Two jaws grip a sample tube from left and right. Each stands on a slider that a spring pushes inward and a cam roller pushes 6 mm outward. One design must serve both sides. The datum is the tube's axis at the rail carriage's top face: x outward, y forward, z up, in mm, jaws shut.

- Carriage: M3 threads at x 12.7 and 27.7, y 22 and 42.
- Roller: 14 across, z 8 to 13, touching at x 9.5, y -30 to -14.
- Jaw arm: x 17.5 to 25.4, y -7 to 7, sharp corners. Two M4 screws run along y at x 21.5, z 4 and 13. The tube pushes it outward with 64 N at z 101.
- Spring: 11.5 across, along x at y 32, z 8.5; inner end at x 15. It gives 57 to 75 N.
- Room: z up to 18.5 behind the arm and 31 over the carriage, x up to 39, y from -45.
- Waste shaft: 31.75 across, upright at x 50, y 0. The slider must clear it with the jaw open.
- Spills reach it.
- 480 a year.

Roller, arm, spring and carriage all meet in this piece, so it is milled from one block of 6061-T6. The thickness is 17 mm, and every feature is symmetrical about mid-height. Turned over, the same piece serves the opposite jaw.

A block 22.5 mm wide covers the carriage. From it an 8 mm tongue runs back to y = -34, past the roller's whole path. The roller's track is anodised.

The arm sits in the notch beside the tongue, located on two faces, with its M4 threads in front of it. A 5.5 mm relief hole clears the arm's sharp corner. It thins the tongue to 5.75 mm, where even 75 N at 35 mm, more than the roller asks, gives 2,630 / 94 = 28 MPa. The tube's 64 N tilts the arm with 5.9 N m, 660 N on each M4 screw.

The spring sits in a 12.5 mm bore, 17 mm deep, which guides it for half its length. The bore leaves 2.25 mm above and below.

The model, in FreeCAD:

```python
"""Clamp slider. The same piece, turned over, serves the other jaw.

Here z counts from the floor; the carriage's top face, the brief's datum, lies at z 850.98.
"""

import math
import FreeCAD as App
import Part
from FreeCAD import Vector

T_FRAME = 3.04
FIVE_16 = 7.94
THREE_8 = 9.53
CLEAR = {2: 2.4, 3: 3.4, 4: 4.5, 5: 5.5, 6: 6.6}  # ISO 273 clearance holes
LEAD_IN = 0.5


def grid(us, vs):
    return [(u, v) for u in us for v in vs]


def both(size, middle=0):
    return (middle - size, middle + size)


def shifted(points, by):
    return [(u + by[0], v + by[1]) for u, v in points]


DECK_TOP = 895
DECK_PLATE = (DECK_TOP - THREE_8 - T_FRAME, DECK_TOP - THREE_8)
PILLAR_H = 44.45
CLAMP_Z = DECK_PLATE[0] - PILLAR_H
CLAMP_RAIL_Y = 32
CLAMP_CARRIAGE_X = 20.2
CLAMP_CAM_R = 7
CLAMP_OPEN = 2.5
ARM_X = (17.5, 17.5 + FIVE_16)
ARM_Y = 7
CLAMP_SPRING_D, CLAMP_SPRING_X = 11.5, (15, 48.5)
CARRIAGE = (34.7, 27, 13)
CARRIAGE_HOLES = grid(both(7.5), both(10))
WAYS = {"X": Vector(1, 0, 0), "Y": Vector(0, 1, 0), "Z": Vector(0, 0, 1)}


def point(axis, at, place):
    u, v = place
    return {"X": Vector(at, u, v), "Y": Vector(u, at, v), "Z": Vector(u, v, at)}[axis]


def prism(axis, span, corners):
    """An outline of corners (u, v) or (u, v, radius)."""
    points = [point(axis, min(span), corner[:2]) for corner in corners]
    face = Part.Face(Part.makePolygon(points + points[:1]))
    solid = face.extrude(WAYS[axis] * abs(span[1] - span[0]))
    for u, v, radius in [corner for corner in corners if len(corner) == 3]:
        middle = point(axis, sum(span) / 2, (u, v))
        edges = [e for e in solid.Edges if e.CenterOfMass.distanceToPoint(middle) < 1e-4]
        solid = solid.makeFillet(radius, edges)
    return solid


def holes(axis, span, d, places):
    length = abs(span[1] - span[0])
    return [Part.makeCylinder(d / 2, length, point(axis, min(span), place), WAYS[axis]) for place in places]


def funnels(axis, span, mouth, d, places):
    """90 degree cones that narrow from the mouth, at span[0], to d."""
    inward = WAYS[axis] * math.copysign(1, span[1] - span[0])
    return [Part.makeCone(mouth / 2, d / 2, (mouth - d) / 2, point(axis, span[0], place), inward) for place in places]


def seats(axis, span, d, places):
    """Bores with a lead-in at span[0]."""
    return holes(axis, span, d, places) + funnels(axis, span, d + 2 * LEAD_IN, d, places)


SLIDER_Z = (CLAMP_Z + CARRIAGE[2], CLAMP_Z + CARRIAGE[2] + 17)
SLIDER_MID = sum(SLIDER_Z) / 2
ARM_SCREWS = grid([sum(ARM_X) / 2], both(4.5, SLIDER_MID))

inner, outer, end = CLAMP_CAM_R + CLAMP_OPEN, 32, CLAMP_RAIL_Y + 14
slider = prism("Z", SLIDER_Z, [(inner, -34, 1), (ARM_X[0], -34, 1), (ARM_X[0], ARM_Y), (ARM_X[1], ARM_Y), (outer, ARM_Y + 10), (outer, end, 1), (inner, end, 1)])
cuts = holes("Z", SLIDER_Z, 5.5, [(ARM_X[0] + 0.5, ARM_Y - 1.8)])  # relief for the arm's corner
cuts += holes("Z", SLIDER_Z, CLEAR[3], shifted(CARRIAGE_HOLES, (CLAMP_CARRIAGE_X, CLAMP_RAIL_Y)))
cuts += seats("X", (outer, CLAMP_SPRING_X[0]), CLAMP_SPRING_D + 1, [(CLAMP_RAIL_Y, SLIDER_MID)])
cuts += holes("Y", (ARM_Y - 1, ARM_Y + 11), 4, ARM_SCREWS)
for tool in cuts:
    slider = slider.cut(tool)

result = slider.removeSplitter()
Part.show(result)
```
